This cover closes the vehicle's side of a hub motor wheel and turns with it, at up to 225 rpm, in rain and grit. Make 800 a year.

Datum: z outward from the tyre's middle, so the cover lies at negative z. The rim ends at z −16, with a 110 mm bore, 127 mm outside and six M4 threads on a 120 mm circle. That bore is only 3 mm deep: at z −13 the motor's magnet ring begins. The joint between cover and rim is bedded on flange sealant. The tyre sits on the rim and must not creep off sideways; it has room for a shoulder up to 132.4 mm across.

On the fixed axle sits a 6003 bearing, 35 mm outside, z −33 to −23. Beyond it a lip seal, 32 mm outside and 7 wide, ends at z −42. A thin dust ring covers the seal, on three M2.5 screws at radius 18.7. The upright begins at z −54.5.

Fixed parts inside reach z −20.8, and radius 48.5. In a skid the bearing passes on up to 165 N across the axle and 170 N along it.

Bearing, seal and rim must run true to each other, which points to turning: 6061, with bearing seat, seal bore and spigot on one axis.

A spigot 0.1 mm smaller than the rim's bore centres the cover. Its 3 mm flange is 132 mm across, 2.5 mm higher than the rim all round, and that shoulder keeps the tyre on.

Inside, the floor at z −22.5 clears the fixed parts by 1.7 mm, and the 99 mm room clears them by 1 mm all round. Floor and wall are 2.5 and 3 mm thick.

The middle is a 43 mm boss. Its bearing seat is 34.98 mm, a tight fit, because here the outer ring turns under a load that stands still. The bore then steps to 32 mm: this is the bearing's stop and the seal's seat at once. Round the seal the boss is 5.5 mm thick, enough for the M2.5 threads.

The part in CadQuery (millimetres):

```python
"""Inner cover."""

import cadquery as cq

PITCH = {2.5: 0.45, 3: 0.5, 4: 0.7, 5: 0.8, 6: 1, 15: 1}
CLEAR = {2.5: 2.9, 3: 3.4, 4: 4.5, 5: 5.5}
RUN_OUT = 3  # pitches drilled beyond a blind thread
LEAD = 0.5  # lead-in chamfers
RIM_HALF = 16
RIM_STEP_BORE = 110  # the shoulder that the magnet ring stops on
COVER_R, COVER_T, COVER_SCREW_R, COVER_SCREWS = 66, 3, 60, 6
SPIGOT_L, SPIGOT_PLAY, COVER_ROOM_R = 2.5, 0.1, 49.5
STEP_R, STEP_EDGE = 52.5, 4
INNER_STEP = 25
INNER_ROOM = 22.5
HUB_R = 21.5
BOSS_END = 42
DUST_SCREW_R = 18.7
BEARING = (17, 35, 10)  # 6003, sealed, with C3 play for its tight seats
BEARING_SEAT_D = BEARING[1] - 0.02  # N7, with retaining compound: the outer rings turn, in aluminium that gets warm
INNER_BEARING = -33
SEAL = (22, 32, 7)
DUST_THREAD = 5.5
FLANGE_Z = RIM_HALF + COVER_T


def turned(points):
    """A half section of (radius, z, corner radius), to be revolved about z."""
    corners = [(*p, 0)[:3] for p in points]
    outline = [p[:2] for p in corners]
    sketch = cq.Sketch().polygon(outline + outline[:1])
    for x, y, radius in corners:
        if radius:
            sketch = sketch.vertices(cq.selectors.NearestToPointSelector((x, y, 0))).fillet(radius).reset()
    return sketch


SPIGOT_Z = RIM_HALF - SPIGOT_L
SPIGOT_R = (RIM_STEP_BORE - SPIGOT_PLAY) / 2

INNER_FACE = [
    (HUB_R, -BOSS_END, 0.8),
    (HUB_R, -INNER_STEP, 2),
    (STEP_R, -INNER_STEP, STEP_EDGE),
    (STEP_R, -FLANGE_Z, 1),
    (COVER_R, -FLANGE_Z, 0.8),
]
INNER_BORE = [
    (COVER_ROOM_R, -SPIGOT_Z),
    (COVER_ROOM_R, -INNER_ROOM, 3),
    (BEARING_SEAT_D / 2 + LEAD, -INNER_ROOM),
    (BEARING_SEAT_D / 2, -INNER_ROOM - LEAD),
    (BEARING_SEAT_D / 2, INNER_BEARING),
    (SEAL[1] / 2 + 0.2, INNER_BEARING),
    (SEAL[1] / 2, INNER_BEARING - 0.2),
    (SEAL[1] / 2, LEAD - BOSS_END),
    (SEAL[1] / 2 + LEAD, -BOSS_END),
]
COVER_SPIGOT = [
    (COVER_R, -RIM_HALF),
    (SPIGOT_R, -RIM_HALF),
    (SPIGOT_R, -SPIGOT_Z - LEAD),
    (SPIGOT_R - LEAD, -SPIGOT_Z),
]

cover = (
    cq.Workplane("XZ")
    .placeSketch(turned(INNER_BORE + INNER_FACE + COVER_SPIGOT))
    .revolve(360, (0, 0, 0), (0, 1, 0))
)

cover_holes = (
    cq.Workplane("XY", origin=(0, 0, -FLANGE_Z))
    .polarArray(COVER_SCREW_R, 0, 360, COVER_SCREWS)
    .circle(CLEAR[4] / 2)
    .extrude(COVER_T)
)
dust_places = cq.Workplane("XY", origin=(0, 0, -BOSS_END)).polarArray(DUST_SCREW_R, 0, 360, 3)
dust_threads = dust_places.circle(2.5 / 2).extrude(DUST_THREAD)
dust_drills = dust_places.circle((2.5 - PITCH[2.5]) / 2).extrude(DUST_THREAD + RUN_OUT * PITCH[2.5])

result = cover.cut(cover_holes).cut(dust_threads).cut(dust_drills)
```
